Two wrist motors in a robot's fork each drive a toothed belt. Each hangs through an opening in a wall and needs a mount that also lets the fitter tension the belt.

Datum is the motor's axis, x along the belt. The wall's opening is 103 mm high, and the wall has M5 threads at (±22, ±57). The motor is 100 mm square with a flange 10 mm thick, an 80 mm pilot and four M8 screws, 20 mm long, on a 115 mm circle at 45°. It weighs 7 kg.

The motor must move ±2 mm along x. The belt's working pull peaks at 770 N, plus its tension. The motors are 110 mm apart and both move, and the wall's flat face ends 53 mm behind the rear motor's axis, so keep each mount within 102 mm along x and 126 mm across. Two per robot, 80 a year.

The motor fits through the opening, so a flat plate can bridge it and bear on the wall above and below. At 102 × 124 mm it overlaps the wall by 10.5 mm on each side and keeps clear of its neighbour when both motors are moved together.

Tensioning is done by four slots, 5.5 × 9.5 mm, over the wall's threads. They give the ±2 mm. Four M5 screws at about 6 kN, with friction 0.15, hold 3,600 N, well above the belt's pull and tension. Bare heads would not keep that grip: each 8.5 mm head would rest on only 13.5 mm² beside its slot, which makes 440 N/mm², and 6061-T6 yields at about 275. So each head gets a hardened washer, 10 mm across and 1 mm thick, which spreads the load over 26 mm², at 230 N/mm². The washers end level with the plate's edge, and the 20 mm long screws still reach 9 mm into the wall.

The plate is 10 mm thick, so the 20 mm motor screws, less the 10 mm flange, fill its M8 threads and end flush. The 80 mm bore takes the motor's pilot and lets the pulley through.

It is cut by laser from 6061-T6 plate, stiff and light so far out on the arm. Pilot bore, slots and threads are milled.

The part in CadQuery (millimetres):

```python
"""Motor plate."""

import cadquery as cq

CLEARANCE = {4: 4.5, 5: 5.5, 6: 6.6, 8: 9, 10: 11, 12: 13.5, 16: 17.5}

PILOT = 40  # radius
MOTOR_BOLT, MOTOR_BOLT_RING = 8, 57.5  # thread, radius of the ring
MOTOR_PLATE, SLOT_PLAY = (102, 124, 10), 2
PLATE_BOLT = 5
PLATE_BOLT_POINTS = ((-22, 57), (22, 57), (22, -57), (-22, -57))

plate = (
    cq.Workplane("XY")
    .box(*MOTOR_PLATE, centered=(True, True, False))
    .edges("|Z")
    .fillet(12)
    .faces(">Z")
    .workplane()
    .hole(2 * PILOT)
    # slots to tension the belt; a hardened washer goes under each screw's head
    .pushPoints(PLATE_BOLT_POINTS)
    .slot2D(CLEARANCE[PLATE_BOLT] + 2 * SLOT_PLAY, CLEARANCE[PLATE_BOLT])
    .cutThruAll()
    # threads for the motor's bolts
    .polarArray(MOTOR_BOLT_RING, 45, 360, 4)
    .hole(MOTOR_BOLT)
)

result = plate
```
